Could you close off the back of the deck on a twin-hull underwater vehicle? The deck ends at a cross beam and is 150 mm thick there. It needs a fairing that lets the water leave cleanly at up to 3 m/s.

Take the beam's rear face and the deck's mid-height as datum. The hulls on either side are cylinders of 228 mm radius, with axes 640 mm from the centreline and 5 mm below mid-height. Ballast plates, 310 mm wide and 60 mm high, are stacked on the beam at mid-height, up to 90 mm deep. Their two studs reach 109 mm aft, with M12 nuts. Crews change the plates, so the fairing must come off easily.

Two ribs, 12 mm thick, stand on the beam 170 mm each side of the centreline and will be cut to suit your shape. The next thing aft is a control surface at 590 mm. The space floods. Quantity is four a year.

A wedge is the simplest shape that closes 150 mm of deck, and one folded sheet makes it. I use 5 mm ABS, cut flat by laser and folded hot.

The water sets the slope. Past a sharp edge, water follows a flat flank only to about 12°, so each flank turns in by 12°. The fold has a 20 mm outside radius, so the fairing ends 279 mm behind the beam, still 311 mm ahead of the control surface, and the ribs must be 262 mm long. The wake is then only about as deep as the fold, 40 mm.

The ballast alone would allow 23°, and a fairing only 148 mm long. But at 23° the water breaks away near the beam and leaves a wake about as deep as the deck. At 12° the inside is still 51 mm from mid-height at the end of a full 90 mm stack, and the plates need 30.

The ends are cut as shallow curves that follow the round hulls, since straight cuts would leave tapering gaps. At the fold they stand 1.5 mm off the hulls: 30 °C warmer than when it was cut, the ABS outgrows the aluminium frame by 0.2%, or 0.8 mm at each end. The hulls' skins are ABS too and swell 0.5 mm towards it. A gap of 0.5 mm would close and jam the fairing, but 1.5 mm takes the 1.3 mm of growth. Eight flush M6 screws, four in each flank, go into the edges of the two ribs. With those out, the fairing draws off aft and the ballast is open. The 311 mm behind it is enough to draw it clear of the ribs.

CAD program (build123d, mm):

```python
"""Deck tail. x runs aft from the beam's rear face, y up from the deck's mid-height, z across.
DECK_TOP, DECK_BOTTOM and w are heights above the hulls' axes, which lie 5 below mid-height."""

from math import cos, radians, sin, sqrt
from typing import NamedTuple
from build123d import *

PORT, STARBOARD = SIDES = (1, -1)
HULL_R, HULL_X = 228, 640
SKIN = 5
DECK_TOP = 80
DECK_BOTTOM = -70
DECK_TAIL_SLOPE, DECK_TAIL_R = 12, 20  # water follows a flat flank only to about 12 degrees
RIB_X = 170
CLEARANCE = {3: 3.4, 4: 4.5, 5: 5.5, 6: 6.6, 8: 9, 10: 11, 12: 13.5}
SUNK_HEAD = 2.24


class Bore(NamedTuple):
    """A hole that enters at `at` and runs `along`. A counterbore or spot face is `head` across and `seat` deep."""
    kind: str
    d: float
    at: tuple
    along: tuple
    depth: float
    through: bool = True
    head: float = 0
    seat: float = 0
    pitch: float = 0


def sunk(m, at, along, depth):
    return Bore("sunk", CLEARANCE[m], at, along, depth, head=SUNK_HEAD * m)


def tap_drill(hole):
    return round((hole.d - hole.pitch) * 10 + 0.01) / 10


def mouth(hole, depth=0):
    """The plane across a hole, `depth` inside it, with z pointing out."""
    way = Vector(hole.along).normalized()
    return Plane(Vector(hole.at) + way * depth, z_dir=-way)


def drill(holes):
    """Takes the holes out of the piece that is being built. A blind thread is drilled three pitches deeper."""
    cutters = []
    for h in holes:
        r, wall = h.d / 2, []
        if h.kind == "sunk":
            wall += [(h.head / 2 + 1, 1), (r, r - h.head / 2)]
        elif h.seat:
            wall += [(h.head / 2, 1), (h.head / 2, -h.seat), (r, -h.seat)]
        else:
            wall += [(r, 1)]
        if h.through:
            wall += [(r, -h.depth - 1), (0, -h.depth - 1)]
        else:
            wall += [(r, -h.depth)]
            if h.kind == "tapped":
                r = tap_drill(h) / 2
                wall += [(r, -h.depth), (r, -h.depth - 3 * h.pitch)]
            wall += [(0, wall[-1][1] - 0.6 * r)]
        section = Face(Wire.make_polygon([(x, 0, z) for x, z in [(0, 1), *wall]]))
        cutters.append(mouth(h) * (Rot(0, 0, 35) * Solid.revolve(section, 360, Axis.Z)))
    add(cutters, mode=Mode.SUBTRACT)


def outline(*corners):
    """A face through corners (x, y); a third number rounds that corner, a negative one chamfers it."""
    with BuildSketch() as face:
        Polygon(*[c[:2] for c in corners], align=None)
        for x, y, size in (c for c in corners if len(c) == 3):
            corner = face.vertices().sort_by_distance((x, y, 0))[0]
            fillet(corner, size) if size > 0 else chamfer(corner, -size)
    return face.sketch


def hull_gap(w):
    """Half the gap between the hulls at height w."""
    return HULL_X - sqrt(HULL_R ** 2 - w ** 2)


DECK_MIDDLE = (DECK_TOP + DECK_BOTTOM) / 2
V_SLOPE, V_START = radians(DECK_TAIL_SLOPE), 2.5
V_FLANK = (DECK_TOP - DECK_MIDDLE - DECK_TAIL_R * cos(V_SLOPE)) / sin(V_SLOPE)
V_CENTRE = V_START + V_FLANK * cos(V_SLOPE) - DECK_TAIL_R * sin(V_SLOPE)
V_BEND_HALF = hull_gap(0) - 1.5  # in the sun, the ABS of fairing and hull takes up 1.3 of this gap


def v_flank(up, inset=0):
    """The plane of the upper (1) or lower (-1) flank: x runs forward from the bend, z points out."""
    out = Vector(sin(V_SLOPE), up * cos(V_SLOPE), 0)
    return Plane(Vector(V_CENTRE, 0, 0) + out * (DECK_TAIL_R - inset), x_dir=(-cos(V_SLOPE), up * sin(V_SLOPE), 0), z_dir=out)


def v_outline(up):
    """A flank in its own plane; its ends follow the hulls."""
    edge = [(s, hull_gap(DECK_MIDDLE + v_flank(up, SKIN).from_local_coords((s, 0)).Y) - 1.8) for s in (0, V_FLANK / 2, V_FLANK)]
    with BuildSketch() as flank:
        with BuildLine():
            left, right = (ThreePointArc(*((s, way * x) for s, x in edge)) for way in SIDES)
            Line(left @ 0, right @ 0)
            Line(left @ 1, right @ 1)
        make_face()
    return flank.sketch


DECK_TAIL_HOLES = [sunk(6, v_flank(up).from_local_coords((s, x)), -v_flank(up).z_dir, SKIN) for up in SIDES for s in (40, V_FLANK - 30) for x in (-RIB_X, RIB_X)]

with BuildPart() as tail:
    with BuildSketch():
        with Locations((V_CENTRE, 0)):
            Circle(DECK_TAIL_R)
            Circle(DECK_TAIL_R - SKIN, mode=Mode.SUBTRACT)
        add(outline((V_CENTRE, 0), *((p.X, p.Y) for p in (v_flank(-1, -DECK_TAIL_R * 4).origin, v_flank(1, -DECK_TAIL_R * 4).origin))), mode=Mode.INTERSECT)
    extrude(amount=V_BEND_HALF, both=True)
    for up in SIDES:
        extrude(v_flank(up) * v_outline(up), amount=SKIN, dir=-v_flank(up).z_dir)
    drill(DECK_TAIL_HOLES)

result = tail.part
```
